A finger of our prosthetic hand is pulled by a ram, a bronze tube that slides in a 7 mm bore. We need the fitting on the ram's end that takes the finger's link. Measure from the link pin's axis, along the ram.

The ram's end face lies 4 mm below the pin. It has an internal thread 5.5 × 0.5, 4.5 mm deep. With the finger closed, the drive's lead screw comes up inside the tube to 7.7 mm below the pin, and the fitting follows the ram into its bore. The link is 3 mm thick, with an eye of 2.2 mm radius on a 2 mm pin, and rocks by about 15° to either side, further when a knock folds the finger. The pin is 6 mm long, has a knurl 0.08 mm oversize at one end, and stays fixed in your part.

Pull is 177 N at stall and 500 N when the user leans on the finger. Yearly need: 2,400.

The fitting has to follow the ram into a 7 mm bore, so it is round and 6.5 mm across, 0.25 mm free on all sides, with a chamfered lower edge. A round part with a thread is turned; 7075-T6 keeps it light and strong enough. It is then cross-drilled and slotted.

The slot is 3.2 mm wide for the 3 mm link. Its floor lies 2.7 mm below the pin, 0.5 mm clear of the link's eye. That leaves two cheeks of 1.65 mm. The 6 mm pin bears on 1.4 mm of each, so at 500 N it presses with 500 / (2 × 2.8) = 89 MPa. The cheeks end 2.5 mm above the pin.

The pin's hole is reamed to 2 mm for a press fit.

The threaded stud ends 7.5 mm below the pin, because the lead screw's tip comes to 7.7. A 4.7 mm neck above the thread lets the shoulder seat squarely on the ram.

The model, in FreeCAD:

```python
"""Ram clevis."""

import FreeCAD as App
import Part
from FreeCAD import Vector

PIN = 2
RAM_TOP = -4
STUD_D = 5.5
STUD_L = 3.5
CLEVIS_D, CLEVIS_EDGE = 6.5, 0.15  # it follows the ram into the guide with 0.25 free all round
CLEVIS_TOP = 2.5
CLEVIS_SLOT = 3.2
CLEVIS_FLOOR = -2.7
STUD_NECK = 4.7


def lathe_part(profile):
    points = [Vector(x, 0, z) for x, z in profile]
    face = Part.Face(Part.makePolygon(points + points[:1]))
    return face.revolve(Vector(0, 0, 0), Vector(0, 0, 1), 360)


r, stud, neck = CLEVIS_D / 2, STUD_D / 2, STUD_NECK / 2
clevis = lathe_part([(0, RAM_TOP - STUD_L), (stud - 0.35, RAM_TOP - STUD_L), (stud, RAM_TOP - STUD_L + 0.35), (stud, RAM_TOP - 1), (neck, RAM_TOP - 1), (neck, RAM_TOP), (r - CLEVIS_EDGE, RAM_TOP),
                     (r, RAM_TOP + 2 * CLEVIS_EDGE), (r, CLEVIS_TOP - 0.3), (r - 0.3, CLEVIS_TOP), (0, CLEVIS_TOP)])
slot = Part.makeBox(CLEVIS_SLOT, 10, 10, Vector(-CLEVIS_SLOT / 2, -5, CLEVIS_FLOOR))
pin_hole = Part.makeCylinder(PIN / 2, CLEVIS_D + 2, Vector(-r - 1, 0, 0), Vector(1, 0, 0))
clevis = clevis.cut(slot).cut(pin_hole)

result = clevis
Part.show(result)
```
